This wheel of a toy robot has no motor of its own. A rubber ring brings the drive from a front wheel 56 mm ahead.

- Runs on a fixed 2 mm steel pin, without a separate bearing, at up to 560 rpm.
- Sits between two cheeks 9.0 mm apart. The ring, 1 mm cord, runs 1.8 mm from the inner cheek, on a pitch diameter of 9 mm to match the front wheel.
- Carries a rubber tyre, 18 mm outside, 12.6 mm bore, 5.9 mm wide, which must not rub on the outer wall when the robot turns.
- Passes on about 0.3 N at the floor, or 2.7 mN m.
- Household dust, a little grease.
- 300,000 a year.

Acetal is the choice because the wheel is its own bearing: it slides on steel with little wear, where ABS would soon open up. The bore is 2.15 mm, for free running on the 2 mm pin.

Pulley and wheel are one moulding. The groove's floor is 8 mm across, which puts the middle of the 1 mm cord on 9 mm. Next to it stands the 13 mm rim, over which the 12.6 mm tyre is stretched. Two jaws in the mould form the groove. The outer end is cored, leaving a 1.4 mm rim and a hub about 1.1 mm thick, which cool evenly. The pulley end stays solid, 2.9 mm from bore to groove, so it cools last and can sink or hold voids. The gate therefore belongs beside it, on the rim's inner edge, where it packs this end longest.

Side thrust in a turn needs a place to go. A 4 mm boss stands 0.4 mm proud of the outer end and meets the cheek before the tyre can. Its small radius also keeps the friction low. Overall the wheel is 8.6 mm long, which leaves about 0.4 mm of end play.

The part in CadQuery (millimetres):

```python
"""Rear wheel, about its axle: z = 0 is the pulley's end, about 0.4 mm from the inner cheek."""

import cadquery as cq

JOURNAL = 2.15
TYRE_W = 5.9
RIM_D = 13
THRUST_D = 4
THRUST_OUT = 0.4
PULLEY_W, WHEEL_PULLEY, RING = 2.3, 9, 1  # RING: cord of the rubber rings


def turned(profile):
    """A profile (r, z) turned about z."""
    return cq.Workplane("XZ").polyline(profile).close().revolve(360, (0, 0), (0, 1))


def bore(d, z0, z1):
    """A hole for a shaft, with a lead-in at each end."""
    r, lead_in = d / 2, 0.15 * round(d)
    return turned([(0, z0), (r + lead_in, z0), (r, z0 + lead_in), (r, z1 - lead_in), (r + lead_in, z1), (0, z1)])


def groove(pitch_d, z):
    """The (r, z) points of a pulley's groove for a rubber ring."""
    floor = (pitch_d - RING) / 2
    return [(floor + 1.1, z - 0.7), (floor, z - 0.45), (floor, z + 0.45), (floor + 1.1, z + 0.7)]


shoulder = PULLEY_W
hole = JOURNAL
inner = 0
outer = THRUST_OUT

rim, end = RIM_D / 2, shoulder + TYRE_W
pulley = [(WHEEL_PULLEY / 2 + 0.6, 0), *groove(WHEEL_PULLEY, 1.4), (WHEEL_PULLEY / 2 + 0.6, shoulder)]

wheel = turned([(0, 0), *pulley, (rim, shoulder), (rim - 0.08, end - 0.4), (rim - 0.4, end), (0, end)])
boss = cq.Workplane("XY", origin=(0, 0, -inner)).circle(THRUST_D / 2).extrude(inner + end + outer)
recess = turned([(2.2, end), (2.3, shoulder + 1.4), (rim - 1.4, shoulder + 1.4), (rim - 1.3, end)])

result = wheel.union(boss).cut(bore(hole, -inner, end + outer)).cut(recess)
```
